- Each side of a towing vehicle has a hatch through which a fitter draws out the drive wheel. This part closes it.
- The hatch is in a flat 1.5 mm steel skin: 164 wide, from the skin's lower edge, 25 above the floor, up to 158.
- Captive M5 nuts in the skin: 100 before and behind the hatch's middle, at 90 and 168 above the floor.
- The wheel's outer face is 15 inside the skin's outer face.
- Nothing may hang below the skin or stand out more than 6 mm, screw heads included.
- No load but knocks from feet and carts. It's taken off with one hand key.
- 200 a year.

A flat plate laid over the hatch needs no fitted edge and no bends. I cut it from 1.5 mm DC01, the skin's own thickness, and powder coat it.

It is 220 wide and reaches from 25 to 180 above the floor. That laps the skin by 28 mm at each side and 22 mm on top, enough to take the nuts outside the opening. The lower edge ends level with the skin's. Below the lower screws the sides still rest on the skin, so a kick inward is backed up there.

Four 5.5 holes match the nuts. With button heads of 2.75 mm the whole stands out 4.25 mm. The corners are rounded to R6, because people brush past them.

The plate is symmetrical, so one piece serves both sides.

The model, in OpenSCAD:

```openscad
// Wheel cover.

$fn = 96;

CLEAR_5 = 5.5;  // clearance hole, ISO 273
SKIN = 1.5;
BASE_Z = 25;
HATCH_L = 220;
HATCH_TOP = 180;
HATCH_SCREWS = [for (y = [-100, 100], z = [90, 168]) [y, z]];
eps = 0.01;

// Holes that go through a plate of the given thickness.
module drill(places, diameter, thickness) {
    for (place = places)
        translate([place[0], place[1], -eps])
            cylinder(d = diameter, h = thickness + 2 * eps);
}

// A plate with rounded corners that stands on the XY plane.
module slab(width, height, radius, thickness, middle = [0, 0]) {
    translate(middle)
        linear_extrude(thickness)
            offset(r = radius)
                square([width - 2 * radius, height - 2 * radius], center = true);
}

rotate([90, 0, 90])
    difference() {
        slab(HATCH_L, HATCH_TOP - BASE_Z, 6, SKIN, [0, (HATCH_TOP + BASE_Z) / 2, 0]);
        drill(HATCH_SCREWS, CLEAR_5, SKIN);
    }
```
